The motor of a toy car lies at right angles to its gear shafts. This gear turns the drive through that corner at 4.5 to 1 and passes it on. Quantity: 100,000 a year.

It runs free on a fixed 3 mm steel shaft. Heights are along that shaft, from the motor's axis, which crosses it. The motor's pinion has 8 teeth of module 0.5, is 5.4 mm over its tips, and lies 6.7 to 13.1 mm from the shaft. The next gear has 38 teeth of module 0.5, at height 0.3 to 2.8 mm, on a shaft 12.5 mm away. Above height 3.3 another gear begins. A spacer takes the thrust at height −4.5. A 4.7 mm bush on the far shaft limits this gear's radius to 10.1 mm.

The motor runs at up to 7,400 rpm and stalls with 2.2 mN m.

A ratio of 4.5 on 8 teeth gives 36 face teeth, and 12.5 mm centres with a 38-tooth gear of module 0.5 give a 12-tooth pinion. I mould both in one piece of acetal, which runs on steel without grease.

The bush caps the radius, so the face teeth stand between 8.7 and 9.8 mm. The force there at stall is only 2.2 × 4.5 / 9.3 = 1.1 N, so 1.1 mm of width is plenty. At each radius the flank is the rack that rolls on the motor's pinion. With 0.15 mm of backlash, the gear may sit 0.1 mm too deep or too shallow.

The plate is 1.6 mm thick and its back runs on the spacer with 0.05 mm of play. The bore is 3.15 mm and straight in its middle, and drafted toward its ends. The mould's gate is sunk 0.4 mm in the back, outside the ring that runs on the spacer.

The part in CadQuery (millimetres):

```python
"""Crown gear. The shaft is z, and z = 0 is the front of the plate, at the roots of the face teeth: height -2.85 from the motor's axis."""

import math
import cadquery as cq

SIDES = (-1, 1)
DRAFT = 1
SEAT_DRAFT = 0.6
LEAN, SEAT_LEAN = (math.tan(math.radians(angle)) for angle in (DRAFT, SEAT_DRAFT))
LEAD_IN, LAND = 0.3, 2.9  # a deep bore is drafted, down to a straight land that grips or guides
MODULE, PRESSURE_ANGLE, BACKLASH, ROOT_FLARE = 0.5, 20, 0.1, 0.1
SHIFT, FULL_SHIFT = 0.4, 0.5  # small gears are shifted out and their mates in; more on the motor's pinion, where the motor's shaft runs close under the teeth
TOOTH_FORM = {8: (0.9, 1.3), 12: (0.9, 1.25), 38: (1.1, 1.15)}  # addendum and dedendum in modules, by the number of teeth
MOTOR_TEETH, CROWN_TEETH, SMALL_TEETH = 8, 36, 12
CROWN_STAGE = CROWN_TEETH / MOTOR_TEETH
GEAR_FACE, GEAR_GAP, IDLER_BORE, GEAR_HUB_D = 2.5, 0.5, 3.15, 6
CROWN_IN_R, CROWN_OUT_R, CROWN_TIP_Y, CROWN_ROOT_Y, CROWN_PLATE = 8.7, 9.9, 1.75, 2.85, 1.6
CROWN_BACKLASH = 0.15  # the crown may lie 0.1 too deep or too shallow, and still runs free with a tooth always in contact
GATE_R, GATE_WELL_D, GATE_WELL = 5.2, 2, 0.4  # each wheel's gate is sunk in its back
FIRST_Y = 0.3
SECOND_Y = FIRST_Y + GEAR_FACE + GEAR_GAP
CROWN_NECK = CROWN_ROOT_Y + FIRST_Y - GEAR_GAP


def polar(r, degrees):
    return (r * math.cos(math.radians(degrees)), r * math.sin(math.radians(degrees)))


def ring(tooth, teeth):
    """A tooth repeated around the shaft."""
    return cq.Workplane("XY").polarArray(0, 0, 360, teeth).eachpoint(lambda loc: tooth.moved(loc), True)


def post(d, start, end):
    """A round boss, d across at the height start, drafted toward the height end."""
    height = end - start
    return cq.Workplane(obj=cq.Solid.makeCone(d / 2, d / 2 - height * LEAN, height, cq.Vector(0, 0, start)))


def bore(d, mouth, end, land):
    """A round hole from the height mouth to the height end, with a lead-in. Only the land at its end is straight."""
    way = math.copysign(1, end - mouth)
    neck = end - way * land
    wide = d + 2 * abs(neck - mouth) * SEAT_LEAN
    radii = (wide / 2 + LEAD_IN, d / 2 - 0.1)
    at_mouth, at_neck, direction = cq.Vector(0, 0, mouth), cq.Vector(0, 0, neck), cq.Vector(0, 0, way)
    return (
        cq.Workplane(obj=cq.Solid.makeCone(wide / 2, d / 2, abs(neck - mouth), at_mouth, direction))
        .union(cq.Workplane(obj=cq.Solid.makeCylinder(d / 2, land, at_neck, direction)))
        .union(cq.Workplane(obj=cq.Solid.makeCone(*radii, radii[0] - radii[1], at_mouth, direction)))
    )


def involute(angle):
    return math.tan(angle) - angle


def half_tooth(teeth, shift, r):
    """Half the angle that a tooth takes at the radius r."""
    alpha = math.radians(PRESSURE_ANGLE)
    base = MODULE * teeth / 2 * math.cos(alpha)
    thick = MODULE * (math.pi / 2 + 2 * shift * math.tan(alpha)) - BACKLASH / 2
    return thick / (MODULE * teeth) + involute(alpha) - involute(math.acos(min(base / r, 1)))


def teeth_from(teeth, start, end, shift=SHIFT):
    pitch_r, (addendum, dedendum) = MODULE * teeth / 2, TOOTH_FORM[teeth]
    root, base, tip = pitch_r + MODULE * (shift - dedendum), pitch_r * math.cos(math.radians(PRESSURE_ANGLE)), pitch_r + MODULE * (shift + addendum)
    flare = ROOT_FLARE / root
    flank = [(root - 0.01, half_tooth(teeth, shift, base) + flare), *((r, half_tooth(teeth, shift, r)) for r in (base, (base + tip) / 2, tip))]
    rise, fall = ([polar(r, side * math.degrees(angle)) for r, angle in flank] for side in SIDES)
    plane = cq.Workplane("XY", origin=(0, 0, start))
    tooth = (
        plane.moveTo(*rise[0])
        .lineTo(*rise[1])
        .threePointArc(rise[2], rise[3])
        .lineTo(*fall[3])
        .threePointArc(fall[2], fall[1])
        .lineTo(*fall[0])
        .close()
        .extrude(end - start)
    )
    core = cq.Workplane("XY", origin=(0, 0, start)).circle(root).extrude(end - start)
    return core.union(ring(tooth.val(), teeth))


def crown_tooth():
    """At each radius the tooth is the rack that rolls on the motor's pinion."""
    base = MODULE * MOTOR_TEETH / 2 * math.cos(math.radians(PRESSURE_ANGLE))
    height = CROWN_ROOT_Y - CROWN_TIP_Y
    sections = []
    for r in (CROWN_IN_R, CROWN_OUT_R - 0.1):
        rolling = r / CROWN_STAGE
        middle = math.pi * r / CROWN_TEETH - rolling * half_tooth(MOTOR_TEETH, FULL_SHIFT, rolling) - CROWN_BACKLASH / 2
        root, tip = (middle + (y - rolling) * math.tan(math.acos(base / rolling)) for y in (CROWN_ROOT_Y, CROWN_TIP_Y))
        points = [(r, -root, 0), (r, root, 0), (r, tip, height), (r, -tip, height)]
        sections.append(cq.Wire.makePolygon([cq.Vector(*p) for p in points], close=True))
    return cq.Solid.makeLoft(sections, True)


neck, top = CROWN_NECK, CROWN_ROOT_Y + SECOND_Y - 0.1
gear = (
    cq.Workplane("XY")
    .circle(CROWN_OUT_R)
    .extrude(-CROWN_PLATE)
    .union(ring(crown_tooth(), CROWN_TEETH))
    .union(post(GEAR_HUB_D + 1.6, 0, neck))
    .union(teeth_from(SMALL_TEETH, neck, top))
)
for mouth in (-CROWN_PLATE, top):
    gear = gear.cut(bore(IDLER_BORE, mouth, neck, LAND))
gear = gear.cut(post(GATE_WELL_D, -CROWN_PLATE, -CROWN_PLATE + GATE_WELL).translate((GATE_R, 0, 0)))

result = gear
```
